A model truck has an open tub that sags in the middle on a hard landing. We want a tie along its top that takes the 50 N of compression this causes. The power plug and leads also lie on top of it.

Datum: the rear screw boss, top face z = 0, x forward, in millimetres. The boss takes a 2.6 screw. At the front, a deck's underside lies at x = 146.8, z = 4, with a clear hole for the same screw from above. Battery and electronics boxes stand 11 to each side. Underneath, a gear case fills the space up to x = 5.3. A round motor cover, 33.3 across, lies beside the tie at y = −25.3, z = −12.1. A steering link crosses at x = 126 with its top at z = −0.4.

Outdoor use, wet or dry. 20,000 a year.

Compression on a long thin part means buckling. A bare nylon strip, 17 x 2 mm over 146.8 mm, would buckle at about 5 N when damp (E about 1,000 MPa). Two ribs, 7 mm deep and 1.7 mm thick, along the edges raise most of its length from 11 to 390 mm⁴. But the last 30 mm at the front stay flat, and most of the bending happens there: with both ends free to turn, as for the bare strip, I estimate a limit of 45 N in plain nylon, which misses the 50 N by about 5 N. The material is therefore nylon with 30% glass fibre: at about 5,000 MPa when damp it is five times as stiff, and the same shape holds to about 225 N. It is still one simple moulding.

The ribs start just ahead of the gear case, pass the motor cover with about 1 mm to spare, and stop at x = 117, before the steering link. Ahead of them the plate is flat and narrows to 11 mm.

At the rear it has a plain 2.8 mm hole. At the front a 5.4 mm post rises 4 mm to the deck, with a 2.1 mm pilot that the screw cuts its own thread in. Two low ribs on top carry the plug and leads clear of the plate.

CAD program (FreeCAD, mm):

```python
"""Spine, in the truck's coordinates: the brief's datum, the top of the rear screw boss, is at x = -76.3, y = 0, z = 75.3."""

import FreeCAD as App
import Part
from FreeCAD import Vector
from math import radians, tan

WALL, DRAFT = 2, 1
PILOT, CLEAR, BOSS = 2.1, 2.8, 5.4  # for 2.6 mm thread-forming screws
COVER_TOP = 75.3
SPINE_SCREWS, SPINE_HALF = (-76.3, 70.5), 8.5
DECK_Z = 79.3
MOTOR_FACE = -69
PLATE_T = 1.9


def about_x(half):
    """Corners of an outline that is symmetric about the x axis."""
    return [*half, *[(x, -y) for x, y in reversed(half)]]


def oblong(x0, x1, y0, y1, z):
    return Part.makePolygon([Vector(x0, y0, z), Vector(x1, y0, z), Vector(x1, y1, z), Vector(x0, y1, z), Vector(x0, y0, z)])


def post(d, at, start, end):
    """A round boss or hole from start up to end, d across."""
    return Part.makeCylinder(d / 2, end - start, Vector(*at, start))


def corner_edges(shape, x):
    """The upright edges at the two corners of an end at x."""
    return [e for e in shape.Edges if abs(e.CenterOfMass.x - x) < 0.01 and abs(e.CenterOfMass.y) > 1]


CASE_FACE = MOTOR_FACE - PLATE_T - 0.1
SPINE_TOP = COVER_TOP + WALL

back, front = SPINE_SCREWS

# moulded in PA6-GF30; plain nylon would buckle too soon
corners = about_x([(back - 4.5, SPINE_HALF), (52, SPINE_HALF), (58, 5.5), (front + 3.5, 5.5)])
points = [Vector(x, y, COVER_TOP) for x, y in corners]
plate = Part.Face(Part.makePolygon(points + points[:1])).extrude(Vector(0, 0, WALL))
plate = plate.makeFillet(2, corner_edges(plate, back - 4.5))
plate = plate.makeFillet(3, corner_edges(plate, front + 3.5))

# side rib below the plate, narrowing downwards by the draft on all four sides
depth = 7
inset = depth * tan(radians(DRAFT))
x0, x1, y0, y1 = CASE_FACE + 0.5, 41, SPINE_HALF - 1.7, SPINE_HALF
rib = Part.makeLoft([
    oblong(x0 + inset, x1 - inset, y0 + inset, y1 - inset, COVER_TOP - depth),
    oblong(x0, x1, y0, y1, COVER_TOP),
], True, True)

# low rail on top of the plate
rail = Part.makeBox(54 - (back - 3), 5 - 3.2, 1.3, Vector(back - 3, 3.2, SPINE_TOP))

ribs = [rib, rail]
ribs += [r.mirror(Vector(0, 0, 0), Vector(0, 1, 0)) for r in ribs]
boss = post(BOSS, (front, 0), COVER_TOP - 2.7, DECK_Z)

spine = plate.multiFuse([*ribs, boss]).removeSplitter()
spine = spine.cut(post(CLEAR, (back, 0), 70, 80)).cut(post(PILOT, (front, 0), 70, 80))

result = spine.removeSplitter()
Part.show(result)
```
